A small robot arm slides in and out by 141 mm. This part is fixed along the arm's beam and takes the drive from a pinion on a fixed motor.

Distances along the arm run rearward from the foremost point the pinion reaches; heights are from the pinion's lower face.
- Pinion: brass, module 0.5, 24 teeth, 20°, 5 mm wide, its axis 8 mm from the beam's flat side. Above the teeth its hub has a radius of 5 mm and ends 10.4 mm up.
- Beam: a 3 mm aluminium web that starts 1.4 mm up, with M2 threads 12.8 mm up at 14.5, 55.5, 97.5 and 139.5 mm.
- A rubber buffer, 9 mm across, stands on the web at 6 mm, 15.6 mm up.
- A sensor stands on the web from 15.7 mm up.
- Force: 20 N either way, without lubrication.
- 3,000 a year.

The rack must run dry against brass, so I mould it in acetal. At 20 N a tooth 4.5 mm wide sees about 19 MPa at its root, well within the material.

Ninety-six teeth make 150.8 mm. That leaves 3.7 mm past the pinion at the front end of travel and 6.1 mm at the rear, so the mesh never runs off.

The teeth form a narrow band at the bottom. Behind and above them is a thin plate, 1.4 mm thick and 15.2 mm high, which lies flat on the web and brings the screws above the pinion. Being thin, it also passes the pinion's hub with 1.6 mm to spare. Four holes of 2.3 mm give the M2 screws a little play, since acetal grows more than aluminium when it warms.

The plate's upper front corner is cut away round the buffer with 0.5 mm of clearance. All the shapes face one way, so the mould opens straight.

CAD program (build123d, mm):

```python
"""Rack, drawn with the arm 23 mm out from its inner stop; +y is forward.

The foremost point that the pinion reaches is at y = 27.5, the pinion's lower face at z = 123.6, and the web's flat side at x = 1.5.
"""

import math
from build123d import *

RADIAL_IN, RADIAL_OUT = -23, 118
FLAG_FRONT = -6
FLAG_W = 8
MODULE = 0.5
PINION_TEETH = 24
BACKLASH = 0.06
PINION_X = 9.5
PINION_Y = 4.5
PINION_R = MODULE * PINION_TEETH / 2
RACK_Z, RACK_FACE, RACK_H, RACK_BEHIND, RACK_AHEAD = 123.8, 4.5, 15.2, 79, 17  # teeth behind and ahead of the pinion
RACK_SCREWS, RACK_SCREW_Z = (-112, -70, -28, 13), 136.4
SPINE_T = 3
SPINE_TOP = 157
BUFFER_D = 9
BUFFERS = [(FLAG_FRONT - RADIAL_IN + BUFFER_D / 2, 139.2), (FLAG_FRONT - FLAG_W - RADIAL_OUT - BUFFER_D / 2, 133.5)]


def tan(degrees):
    return math.tan(math.radians(degrees))


def level(z):
    return Plane.XY.offset(z)


def block(x0, x1, y0, y1, z0, z1):
    return Solid.make_box(x1 - x0, y1 - y0, z1 - z0, Plane((x0, y0, z0)))


def peg(start, way, d, length, angle=0):
    """A round boss or core pin of diameter d at its start, narrowing by the angle."""
    plane = Plane(start, z_dir=way)
    return Solid.make_cone(d / 2, d / 2 - length * tan(angle), length, plane) if angle else Solid.make_cylinder(d / 2, length, plane)


RACK_PITCH, RACK_X = math.pi * MODULE, PINION_X - PINION_R
RACK_REAR, RACK_FRONT = PINION_Y - RACK_BEHIND * RACK_PITCH, PINION_Y + RACK_AHEAD * RACK_PITCH

root, tip = RACK_X - 1.25 * MODULE, RACK_X + MODULE
half = lambda x: RACK_PITCH / 4 - BACKLASH / 2 - (x - RACK_X) * tan(20)
with BuildPart() as rack:
    add(block(SPINE_T / 2, root, RACK_REAR, RACK_FRONT, RACK_Z, RACK_Z + RACK_H))
    with BuildSketch(level(RACK_Z)):
        with Locations((0, (RACK_REAR + RACK_FRONT) / 2)), GridLocations(1, RACK_PITCH, 1, RACK_BEHIND + RACK_AHEAD):
            Polygon((root, -half(root)), (tip, -half(tip)), (tip, half(tip)), (root, half(root)), align=None)
    extrude(amount=RACK_FACE)
    for y in RACK_SCREWS:
        add(peg((0, y, RACK_SCREW_Z), (1, 0, 0), 2.3, 5), mode=Mode.SUBTRACT)
    y, z = (c - BUFFER_D / 2 - 0.5 for c in BUFFERS[0])
    add(block(0, tip, y, RACK_FRONT, z, SPINE_TOP), mode=Mode.SUBTRACT)  # clears the front buffer

result = rack.part
```
